Two upright side rails hang from the deck of a floor-cleaning robot and carry its drive gearboxes; this piece ties their lower ends together. Measured from the floor under the axle (x forward, y left, z up), the rails' outer faces stand at y ±191, each with two M8 bolts at x ±32, z 44 that run on into the gearbox. The rails end at z 28, and the gearboxes' round necks, 40 mm across and centred at x 0, z 76, stick out through them to y ±209. The gearboxes' undersides lie at z 26, the wheels' inner faces at y ±210, and two rollers that bob up and down fill the space from x 43 forward between 108 and 133 mm either side of the middle. Nothing may hang below z 12. The wheels spread the rails with up to 520 N at bolt height, knocks included, on floors wet with detergent. We need 1,200 a year.

The tie has to pass under the gearboxes and still clear the floor, so it is a flat strip: 4 mm S235, laser-cut, with both ends folded up and then powder-coated. Its underside is at z 16 and its top at z 20, 6 mm below the gearboxes. The end flanges lie against the outside of the rails and share the gearbox bolts through 9 mm holes, so no extra fasteners are needed. They stop at z 55, 1 mm below the gearboxes' necks, so they can't be made taller.

The ends are 88 mm wide to take two bolts each. At that width the strip would touch the rollers, so it narrows to 58 mm beside them, which leaves 14 mm, and to 40 mm in the middle. There the pull acts 26 mm above the strip: 520 × 26 / 107 mm³ = 127 MPa, plus 3 MPa of tension, against a yield of 235 MPa. The outline is the same front and back, so it can't be fitted the wrong way round.

CAD program (build123d, mm):

```python
"""Crossmember."""

import math
from build123d import *

SIDES = (-1, 1)  # right, left
CLEAR = {3: 3.4, 4: 4.5, 5: 5.5, 6: 6.6, 8: 9, 10: 11}  # ISO 273 medium clearance holes


def spot(point, way):
    """Where a fastener's head bears, and the way it faces."""
    return Plane(point, z_dir=way).location


PLATE = 5
SHEET = 4
AXLE_Z = 76
RAIL_Y = 186
GEARBOX_PITCH = 32
TIE_Z = 16  # underside of the crossmember
TIE_HALF = [(44, 160, 10), (29, 140, 30), (29, 100, 90), (20, 40, 90)]
TIE_BOLTS = [spot((x, s * (RAIL_Y + PLATE + SHEET), AXLE_Z - GEARBOX_PITCH), (0, s, 0)) for s in SIDES for x in (-GEARBOX_PITCH, GEARBOX_PITCH)]


def shifted(points, by, closed=True):
    """Corners (x, y, radius) moved to the right of their way by a distance, their radii with them."""
    out = []
    for k, p in enumerate(points):
        here = Vector(p[:2])
        a = (here - Vector(points[k - 1][:2])).normalized() if closed or k else None
        b = (Vector(points[(k + 1) % len(points)][:2]) - here).normalized() if closed or k < len(points) - 1 else a
        a = b if a is None else a
        moved = here + Vector(a.Y + b.Y, -a.X - b.X) * (by / (1 + a.dot(b)))
        out.append((moved.X, moved.Y, max(p[2] + by * math.copysign(1, a.cross(b).Z), 0.5) if len(p) > 2 and p[2] else 0))
    return out


def outline(points, grow=0):
    """A face through corners (x, y) or (x, y, radius), facing +Z; grow moves its edge outward."""
    if sum(a[0] * b[1] - a[1] * b[0] for a, b in zip(points, [*points[1:], points[0]])) < 0:
        points = points[::-1]
    points, marks = shifted(points, grow), []
    for k, (x, y, r) in enumerate(points):
        here = Vector(x, y)
        a, b = ((Vector(points[j % len(points)][:2]) - here).normalized() for j in (k - 1, k + 1))
        half = math.radians(a.get_angle(b)) / 2
        marks.append((here + a * (r / math.tan(half)), here + (a + b).normalized() * (r / math.sin(half) - r), here + b * (r / math.tan(half))) if r else (here,))
    edges = []
    for mark, after in zip(marks, marks[1:] + marks[:1]):
        edges += [Edge.make_three_point_arc(*mark)] if len(mark) > 1 else []
        edges += [Edge.make_line(mark[-1], after[0])] if (mark[-1] - after[0]).length > 1e-6 else []
    return Face(Wire(edges))


def both(half, about="x"):
    """Half an outline and its mirror image about an axis."""
    return [*half, *((p[0], -p[1], *p[2:]) if about == "x" else (-p[0], *p[1:]) for p in half[::-1])]


def fold(plane, a, b, angle, t, height=0, shape=None, r=None):
    """The bend and flange that leave a sheet (0 to t above the plane, to the left of a to b) along that line; a positive angle folds up.
    shape: the flange's outline, along the line and out from the bend."""
    r = r or t
    a, b = (plane.from_local_coords(Vector(p)) for p in (a, b))
    way, length = (b - a).normalized(), (b - a).length
    axis = Axis(a + plane.z_dir * (t + r if angle > 0 else -r), way * -math.copysign(1, angle))
    root = Face(Wire.make_polygon([a, b, b + plane.z_dir * t, a + plane.z_dir * t]))
    flat = Plane(a + plane.z_dir * t, x_dir=way, z_dir=-plane.z_dir) * outline(shape or [(0, 0), (length, 0), (length, height, 3), (0, height, 3)])
    return [Solid.revolve(root, abs(angle), axis), Solid.extrude(flat, -plane.z_dir * t).rotate(axis, abs(angle))]


def drill(spots, d, depth=10, above=1):
    """Holes along each fastener, from above its head's seat to a depth below it."""
    return [p * Solid.make_cylinder(d / 2, depth + above, Plane.XY.offset(-depth)) for p in spots]


y, plane = RAIL_Y + PLATE - SHEET, Plane.XY.offset(TIE_Z)
side = both([(TIE_HALF[0][0], y), *TIE_HALF])
with BuildPart() as tie:
    extrude(plane * outline(both(side, "y")), amount=SHEET)
    for s in SIDES:
        add(fold(plane, (s * TIE_HALF[0][0], s * y), (-s * TIE_HALF[0][0], s * y), 90, SHEET, 31))
    add(drill(TIE_BOLTS, CLEAR[8], SHEET), mode=Mode.SUBTRACT)

result = tie.part
```
